A rover's two rear wheels steer on upright axes 690 mm apart. A beam joins them and swings on a hanger under its middle.

Datum: the beam's middle, at the centre of its section; y across the rover.
- Steering axes at y ±345. On each turns a belt pulley 32 mm across, at the beam's height; keep at least 15 mm from it.
- Bearing plates, 60 mm wide, lie above and below each end, 30 mm apart. Their M5 screws pass at y ±249 and ±287, 15 mm to either side of the middle line. 6 mm dowels on that line, at the same y, align the two plates with each other.
- Hanger: flat below, 160 mm across, with M6 screws at y ±70, also 15 mm off the middle line.
- Load: 116 N a wheel, and a kerb blow of 500 N on one, 184 mm below the beam's middle.
- Cables are tied along it.
- Two a year.

The plates ask for a bar 30 mm high and 60 wide with screws 15 mm off the middle. Slotted 30 x 60 section in 6063-T6 has its 8 mm slots exactly there, so the beam is bought as stock, sawn and drilled.

It is 614 mm long. Each end stops 38 mm short of the steering axis, which leaves 22 mm to the pulley.

The hanger's screws go into slot nuts in the lower slots, so the middle needs no hole where the bending is greatest. It can also be shifted a little to centre the beam. Closed round its middle hollow, the section resists the twist of a kerb blow, 500 N x 184 mm = 92 N·m, far better than an open one.

At the ends 5.5 mm holes pass the M5 screws. The dowel holes are 6.6 mm, loose round the 6 mm pins. The two plates are thus aligned by each other alone, and the section's own tolerance cannot shift them sideways.

The model, in CadQuery:

```python
"""Rear beam, drawn about its middle. Here z runs across the rover, where the brief has y; x is the beam's width and y its height."""

import math
import cadquery as cq

SIDES = (-1, 1)
CLEARANCE = {2.5: 2.9, 3: 3.4, 4: 4.5, 5: 5.5, 6: 6.6}


def circle_points(diameter, count, first=0.0):
    turns = [math.radians(first + 360 * k / count) for k in range(count)]
    return [(diameter / 2 * math.cos(a), diameter / 2 * math.sin(a)) for a in turns]


def shifted(points, by):
    return [(x + by[0], y + by[1]) for x, y in points]


def both(value):
    return (-value, value)


TRACK = 690
BEAM_W = 60
BEAM_H = 30
BEAM_END_Y = 38
BEAM_SLOT = 8
PLATE_DOWEL_D = 6
BEAM_SCREW_X, BEAM_SCREW_Y = both(BEAM_W / 4), (58, 96)
SLOT_LIP = 2.2


def holes(d, points):
    """Cutters through the beam's height, at points in x and z."""
    return cq.Workplane("XZ", origin=(0, BEAM_H / 2, 0)).pushPoints(points).circle(d / 2).extrude(BEAM_H)


def beam_section():
    """Outline and hollows of the slotted section, about its middle."""
    cell, mouth = BEAM_H / 2, BEAM_SLOT / 2
    lip = cell - SLOT_LIP
    slot = [(-mouth, cell), (-mouth, lip), (-8, lip), (-8, lip - 2), (-3.2, 6), (3.2, 6), (8, lip - 2), (8, lip), (mouth, lip), (mouth, cell)]
    top = [(-2 * cell, cell - 1), (1 - 2 * cell, cell), *[(x + middle, y) for middle in both(cell) for x, y in slot], (2 * cell - 1, cell), (2 * cell, cell - 1)]
    half = top + [(cell + y, -x) for x, y in slot]
    web = [(-4.8, cell - 2.2), (4.8, cell - 2.2), (4.8, 8.6), (9, 4.4)]
    hollow = web + [(x, -y) for x, y in web[:0:-1]] + [(-4.8, 2.2 - cell), (-4.8, -8.6), (-9, -4.4), (-9, 4.4), (-4.8, 8.6)]
    return half + [(-x, -y) for x, y in half], [hollow, *[shifted(circle_points(7, 8, 22.5), (middle, 0)) for middle in both(cell)]]


REAR_BEAM_Z = both(TRACK / 2 - BEAM_END_Y)


def slotted_beam(zs, screws):
    rim, hollows = beam_section()
    section = cq.Workplane("XY", origin=(0, 0, zs[0])).polyline(rim).close()
    for hollow in hollows:
        section = section.polyline(hollow).close()
    return (
        section.extrude(zs[1] - zs[0])
        .cut(holes(CLEARANCE[5], [(x, z) for x in BEAM_SCREW_X for z in screws]))
        .cut(holes(CLEARANCE[PLATE_DOWEL_D], [(0, z) for z in screws]))
    )


result = slotted_beam(REAR_BEAM_Z, [side * (TRACK / 2 - y) for side in SIDES for y in BEAM_SCREW_Y])
```
